- Purpose: lead a 38 mm bundle of cables through the middle of a robot's elbow reducer, away from the spinning shaft and its grease.
- Datum: a machined face of the elbow housing. The tube is held there in a 55 mm bore, 12 mm deep, which opens into the cable room.
- A hollow shaft, 58 mm bore, spins round the tube from 4 to 139 mm at up to 1,435 rpm.
- A lip seal for a 55 mm shaft stands from 168 to 178 mm. It turns about the tube at 12 rpm at most, and is pushed on from the free end.
- No load but the cables' weight and rubbing.
- One per robot; 150 a year.

The room lies between a 38 mm bundle and a 58 mm spinning bore. A 47 mm bore leaves the cables 4.5 mm all round, and a 56 mm outside keeps 1 mm from the shaft, with a 4.5 mm wall between.

The tube is held at one end only. It is pressed 12 mm into the housing, 0.08 mm tight, until a 64 mm collar meets the face. The collar is 3 mm thick and stays 1 mm clear of the spinning shaft.

At the free end the outside drops to 55 mm from 162 to 187 mm, so the seal's lip has track on both sides. C45 lets that track be hardened and ground. A 6 mm lead-in at 20° opens the lip as the seal goes on. The piece is turned from tube, which saves boring out a bar. Both ends of the bore are chamfered for the cables.

The model, in build123d:

```python
"""Elbow tube. z runs along its axis toward the free end; the housing's machined face, from which the brief measures, is at z = 118."""

import math
from dataclasses import dataclass
from build123d import *

UP = (0, 0, 1)
RIGHT = (0, 1, 0)
REAR = (1, 0, 0)
ON = (Align.CENTER, Align.CENTER, Align.MIN)
CUT = Mode.SUBTRACT
EDGE = 0.5
PITCH = {3: 0.5, 4: 0.7, 5: 0.8, 6: 1, 8: 1.25, 10: 1.5, 12: 1.75, 16: 2, 20: 2.5, 24: 3}
TAPER = math.tan(math.radians(20))  # of the lead-ins for lip seals and splines


def plane(origin, way):
    """The plane through origin that faces way."""
    return Plane(origin, RIGHT if abs(way[0]) > 0.9 else REAR, way)


def polar(radius, angle):
    return radius * math.cos(math.radians(angle)), radius * math.sin(math.radians(angle))


@dataclass(frozen=True)
class Holes:
    """Drilled, reamed or tapped holes. sink: diameter and depth of a counterbore; cone: diameter of a countersink; fine: pitch, if not coarse;
    jig: made in a jig, with a twist drill and a reamer that goes to the bottom."""
    at: list
    way: tuple
    d: float
    depth: float
    name: str
    kind: str = "drill"
    through: bool = True
    sink: tuple = None
    cone: float = None
    over: float = 0
    fine: float = None
    jig: bool = False

    @property
    def pitch(self):
        return self.fine or PITCH.get(self.d, 0)

    @property
    def drill(self):
        return {"tap": self.d - self.pitch, "ream": self.d - 0.3, "drill": self.d}[self.kind]

    @property
    def drilled(self):
        """How deep the drill's full diameter goes."""
        return self.depth + (0 if self.through else {"tap": 2 * self.pitch, "ream": 0 if self.jig else 0.6, "drill": 0}[self.kind])

    def section(self):
        r, core = self.d / 2, self.drill / 2
        floor = [(0, -self.depth), (r, -self.depth)]
        if not self.through:
            rim = [(core, -self.drilled), (core, -self.depth), (r, -self.depth)]
            floor = [(0, -self.drilled - core * math.tan(math.radians(31 if self.jig else 20))), *dict.fromkeys(rim)]
        mouth = [(r, self.over)]
        if self.sink:
            mouth = [(r, -self.sink[1]), (self.sink[0] / 2, -self.sink[1]), (self.sink[0] / 2, self.over)]
        if self.cone:
            mouth = [(r, r - self.cone / 2), (self.cone / 2, 0)]
        return [*floor, *mouth, (0, self.over)]


def spun(section):
    """The solid of an (r, z) section."""
    with BuildPart() as part:
        with BuildSketch(Plane.XZ):
            with BuildLine():
                Polyline(*section, close=True)
            make_face()
        revolve(axis=Axis.Z)
    return part.part


def machine(features):
    """Cuts faces, seats and holes into the part being built."""
    for feature in features:
        tool = spun(feature.section())
        with Locations(*[plane(at, feature.way) for at in (feature.at if isinstance(feature, Holes) else [feature.at])]):
            add(tool, mode=CUT)


def boss(at, way, d, height, mode=Mode.ADD, top=None):
    """A round boss or core that starts at `at` and runs along way; top is its far diameter."""
    with Locations(plane(at, way)):
        if top:
            Cone(d / 2, top / 2, height, align=ON, mode=mode)
        else:
            Cylinder(d / 2, height, align=ON, mode=mode)


def outline(on, corners, radius=0):
    """A polygon on a plane, its corners rounded."""
    with BuildSketch(on) as sketch:
        Polygon(*corners, align=None)
        if radius:
            fillet(sketch.vertices(), radius)
    return sketch.sketch


@dataclass(frozen=True)
class Round:
    """A turned piece along z from `start`. outside, inside: (diameter, z where it ends); grooves, and reliefs in its bore: (diameter, z, width);
    tapers, and mouths of its bore: (z of an edge, length of its lead-in)."""
    start: float
    outside: list
    inside: list = None
    grooves: tuple = ()
    reliefs: tuple = ()
    tapers: tuple = ()
    mouths: tuple = ()

    @property
    def end(self):
        return self.outside[-1][1]

    def side(self, steps, way):
        """The (r, z) corners of the outside (way 1) or the bore (way -1), each free edge chamfered."""
        corners, z = [], self.start
        edges = {at: (TAPER * length, length) for at, length in (self.tapers if way > 0 else self.mouths)}
        for k, (d, to) in enumerate(steps):
            r, first, last = d / 2, edges.get(z, (EDGE, EDGE)), edges.get(to, (EDGE, EDGE))
            rise = [way * (d - steps[j][0]) / 2 if 0 <= j < len(steps) else 2 * EDGE for j in (k - 1, k + 1)]
            corners += [(r - way * first[0], z), (r, z + first[1])] if r > 7 and rise[0] > 1.5 * EDGE else [(r, z)]
            corners += [(r, to - last[1]), (r - way * last[0], to)] if r > 7 and rise[1] > 1.5 * EDGE else [(r, to)]
            z = to
        return corners

    def section(self):
        return self.side(self.outside, 1) + self.side(self.inside or [(0, self.end)], -1)[::-1]


def turned(piece):
    """Revolves a Round into the part being built, and cuts its grooves and reliefs."""
    add(spun(piece.section()))
    for d, z, width in piece.grooves:
        add(spun([(d / 2, z), (d, z), (d, z + width), (d / 2, z + width)]), mode=CUT)
    for d, z, width in piece.reliefs:
        boss((0, 0, z), UP, d, width, CUT)


def slotted(splines):
    """Cuts a socket's spaces into the part being built."""
    extrude(outline(Plane.XY.offset(splines.start), splines.spaces()), splines.end - splines.start, dir=UP, mode=CUT)


def hobbed(teeth):
    """Cuts the tooth gaps into the part being built."""
    step, flank = 360 / teeth.count, teeth.flank()
    with BuildSketch() as gap:
        with BuildLine():
            near = Spline(*[polar(r, half) for r, half in flank])
            far = Spline(*[polar(r, step - half) for r, half in flank])
            Line(near @ 0, far @ 0)
            Line(near @ 1, far @ 1)
        make_face()
    cutter = Solid.extrude(Pos(0, 0, teeth.start) * gap.face(), (0, 0, teeth.end - teeth.start))
    add([Rot(0, 0, k * step) * cutter for k in range(teeth.count)], mode=CUT)


A3_SEAT_Y = 300
A3_ROOM_Y, TUBE_D = 118, 55
ELBOW_TRACK = (A3_SEAT_Y - 20, A3_SEAT_Y + 5)  # hardened and ground for the lip seal
ELBOW_TUBE = Round(A3_ROOM_Y - 12, [(TUBE_D + 0.08, A3_ROOM_Y), (64, A3_ROOM_Y + 3), (TUBE_D + 1, ELBOW_TRACK[0]), (TUBE_D, ELBOW_TRACK[1])], [(47, ELBOW_TRACK[1])], tapers=[(ELBOW_TRACK[1], 6)])
blank = ELBOW_TUBE
keys = ()
splines = None
socket = None
cuts = ()

seats = [key.solid() for key in keys]
with BuildPart() as part:
    turned(blank)
    for seat in seats:
        add(seat, mode=CUT)
    if splines:
        hobbed(splines)
    if socket:
        slotted(socket)
    machine(cuts)

result = part.part
```
